We need a cover over the motor drivers at the rear of an orchard sprayer. It keeps off rain and spray mist and gets brushed by branches. Nobody stands on it.

Datum: centre line, rear edge, top of the two bars that carry it; x right, y forward, z up. The bars are 30 mm wide and 540 mm long, at x = ±300, with M6 threads at y = 60, 270 and 480. On the right a post has its outer face at x = 480, with an M6 thread at y = 15, z = -418. The right side must be closed down to z = -500.

The left stays open for the valves. A tie runs out there with its top at z = -168. The tank begins at y = 564. Behind the cover two fan posts stand at x = ±195, with their front faces at y = 0. They rise past the roof, and each has a bolt head at z = 12 that stands 5.3 mm forward. The frame is welded and can be 3 mm out.

The cover also carries an antenna with an M16 stud at x = -125, y = 440, and a 22 mm stop button on the right, within reach from outside. One fitter should be able to lift it off. 30 a year.

One sheet can do all of this if every bend is parallel, so I fold the hood from 1.5 mm DC01 with three bends, all in the same direction. The blank is about 1.39 × 0.54 m, which weighs 1.39 × 0.54 × 1.5 × 7.85 = 8.8 kg, an easy lift for one person.

The roof is 680 mm wide and covers both bars. The flanks fall at 70 degrees, so water runs off. The left one stops 155 mm down, 13 mm above the tie, and leaves the valves open. The right one runs out to x = 480, where a third bend turns it upright, so that it lies flat on the post and takes a screw there. This skirt ends at z = -518.

Six 12 mm holes take the roof screws. The antenna gets a 16.5 mm hole. The stop button's 22.5 mm hole is 150 mm down the right flank, facing whoever stands beside the machine. The sheet is laser-cut, bent and powder-coated, with no tooling.

The hood needs room for the frame's 3 mm. Plain 6.6 mm holes would give the screws only 0.3 mm each way, so all seven screw holes, six in the roof and one in the skirt, are 12 mm, which is the screw's 6 mm and 3 mm each way, with 25 mm washers to cover them.

A straight rear edge would touch the fan posts under their bolt heads, and the hood couldn't be lifted straight up. So the edge has a notch 40 mm wide and 10 mm deep at each fan post. That leaves 5 mm on each side of the post and 10 - 5.3 = 4.7 mm in front of the bolt head, or 2 mm and 1.7 mm when the frame is 3 mm out. Rain that gets in there falls behind the drivers.

The part in FreeCAD (millimetres):

```python
"""Hood. The origin is under its top, at the rear edge. The right flank ends in a skirt that is screwed to the corner post."""

import math
import FreeCAD as App
import Part
from FreeCAD import Vector

SIDES = (-1, 1)  # left, right
RIGHT = Vector(1, 0, 0)
UP = Vector(0, 0, 1)
SCREW_HOLE = 12  # M6 with 3 each way, as the welded frame can be 3 out; 25 mm washers cover the holes
POST = (30, 30, 2)
HOOD_POST_X = 300
HOOD_POST_YS = (15, 385)
CORNER_POST_X = 465
SKIRT_SCREW_Z = 680
SKIN, HOOD_Z, HOOD_X, HOOD_L, HOOD_SLOPE, HOOD_FLANKS, SKIRT_Z = 1.5, 1098, 340, 540, 70, (165, 345), 580
HOOD_SCREW_YS = (60, 270, 480)
ANTENNA_AT = (-125, 440)
HOOD_STOP_AT = (150, 150)  # forward, and down the right flank
FAN_POST_X, HOOD_NOTCH = 195, (40, 10)  # the notches' width and depth clear the fan posts and their bolt heads


def polar(radius, angle, centre=(0, 0)):
    return (centre[0] + radius * math.cos(math.radians(angle)), centre[1] + radius * math.sin(math.radians(angle)))


def outline(corners):
    """A polygon; a corner (x, y, r) is rounded by r."""
    points = [Vector(x, y, 0) for x, y, r in corners]
    starts, ends, arcs = [], [], []
    for i, p in enumerate(points):
        r = corners[i][2]
        a = (points[i - 1] - p).normalize()
        b = (points[(i + 1) % len(points)] - p).normalize()
        half = a.getAngle(b) / 2
        reach = r / math.tan(half) if r else 0
        starts.append(p + a * reach)
        ends.append(p + b * reach)
        if r:
            middle = p + (a + b).normalize() * (r / math.sin(half) - r)
            arcs.append(Part.Arc(starts[-1], middle, ends[-1]).toShape())
        else:
            arcs.append(None)
    edges = []
    for i, arc in enumerate(arcs):
        edges.append(Part.LineSegment(ends[i - 1], starts[i]).toShape())
        if arc:
            edges.append(arc)
    return Part.Face(Part.Wire(edges))


def folded(line, thickness, radius):
    """The section of bent sheet that lies to the left of line, with that inner bend radius."""
    ways = [Vector(b[0] - a[0], b[1] - a[1], 0).normalize() for a, b in zip(line, line[1:])]
    near, far = [], []
    for point, a, b in zip(line, [ways[0], *ways], [*ways, ways[-1]]):
        shift = Vector(-a.y - b.y, a.x + b.x, 0) * (thickness / (1 + a.dot(b)))
        turn = a.cross(b).z
        radii = (0, 0) if abs(turn) < 1e-9 else (radius + thickness, radius) if turn > 0 else (radius, radius + thickness)
        near.append((*point, radii[0]))
        far.append((point[0] + shift.x, point[1] + shift.y, radii[1]))
    return outline(near + far[::-1])


def rod(d, start, end, place, along=UP):
    return Part.makeCylinder(d / 2, end - start, place + along * start, along)


def flank_end(side):
    x, z = polar(HOOD_FLANKS[side > 0], -HOOD_SLOPE, (HOOD_X, 0))
    return side * x, z


HOOD_STOP_X, HOOD_STOP_Z = polar(SKIN, 90 - HOOD_SLOPE, polar(HOOD_STOP_AT[1], -HOOD_SLOPE, (HOOD_X, 0)))
HOOD_STOP = Vector(HOOD_STOP_X, HOOD_STOP_AT[0], HOOD_STOP_Z)
HOOD_STOP_WAY = Vector(math.sin(math.radians(HOOD_SLOPE)), 0, math.cos(math.radians(HOOD_SLOPE)))

skirt = CORNER_POST_X + POST[0] / 2
knee = (skirt, (HOOD_X - skirt) * math.tan(math.radians(HOOD_SLOPE)))

section = folded([flank_end(-1), (-HOOD_X, 0), (HOOD_X, 0), knee, (skirt, SKIRT_Z - HOOD_Z)], SKIN, 2)
section.rotate(Vector(0, 0, 0), RIGHT, 90)
hood = section.extrude(Vector(0, HOOD_L, 0))

cuts = [rod(SCREW_HOLE, -50, 50, Vector(s * HOOD_POST_X, y, 0)) for s in SIDES for y in HOOD_SCREW_YS]
cuts.append(rod(16.5, -50, 50, Vector(*ANTENNA_AT, 0)))
cuts.append(rod(22.5, -2 * SKIN, SKIN, HOOD_STOP, HOOD_STOP_WAY))
cuts.append(rod(SCREW_HOLE, -SKIN, 2 * SKIN, Vector(skirt, HOOD_POST_YS[0], SKIRT_SCREW_Z - HOOD_Z), RIGHT))
for s in SIDES:
    corner = Vector(s * FAN_POST_X - HOOD_NOTCH[0] / 2, -HOOD_NOTCH[1], -2 * SKIN)
    cuts.append(Part.makeBox(HOOD_NOTCH[0], 2 * HOOD_NOTCH[1], 4 * SKIN, corner))

result = hood.cut(cuts).removeSplitter()
Part.show(result)
```
